Needle bearings in a robot's hips and ankles are open on their outer side. They need a cover that keeps factory dust out and the grease in.

Measured from the outer face of the ear that holds the bearing:

- The ear has a recess 24 mm in diameter and 2.5 mm deep in front of the bearing.
- A 15 mm journal turns in the bearing and ends at the recess's floor. A 12 mm spigot on it ends level with the ear's face.
- The smallest ear is 32 mm across.
- No screws: there is no room for threads round the recess.
- It carries no load, but must stay in place while the leg walks.

Eight per robot make 320 a year.

With no screws allowed, the cap holds itself. Its skirt is 24.04 mm in diameter, pressed into the 24 mm recess. That calls for a true diameter, so I turn it from 6061 bar, in one piece.

The skirt goes 2.2 mm deep and stops 0.3 mm short of the recess's floor. The 30 mm flange therefore seats on the ear's face and closes the gap, within the smallest ear.

Inside, a 19 mm hollow reaches 0.8 mm beyond the ear's face, so the turning spigot touches nothing. The cap's middle stands 3 mm proud to make room for this and keeps 2.2 mm of metal. From there it slopes down to a 1 mm rim.

CAD program (CadQuery, mm):

```python
"""Bearing cap. z = 0 is the joint's middle and +z points outward; the ear's outer face lies at z = EAR_OUT."""

import cadquery as cq

EAR_OUT = 39
PIVOT = {"cross": dict(top=36.5, recess=24)}  # HK1512 drawn cups, 9.4 kN static

d, floor = PIVOT["cross"]["recess"] + 0.04, PIVOT["cross"]["top"] + 0.3

result = (
    cq.Workplane("XZ")
    .polyline([
        (0, EAR_OUT + 3),
        (16 / 2, EAR_OUT + 3),
        (30 / 2, EAR_OUT + 1),
        (30 / 2, EAR_OUT),
        (d / 2, EAR_OUT),
        (d / 2, floor + 0.3),
        (d / 2 - 0.3, floor),
        (19 / 2, floor),
        (19 / 2, EAR_OUT + 0.8),
        (0, EAR_OUT + 0.8),
    ])
    .close()
    .revolve(360, (0, 0, 0), (0, 1, 0))
)
```
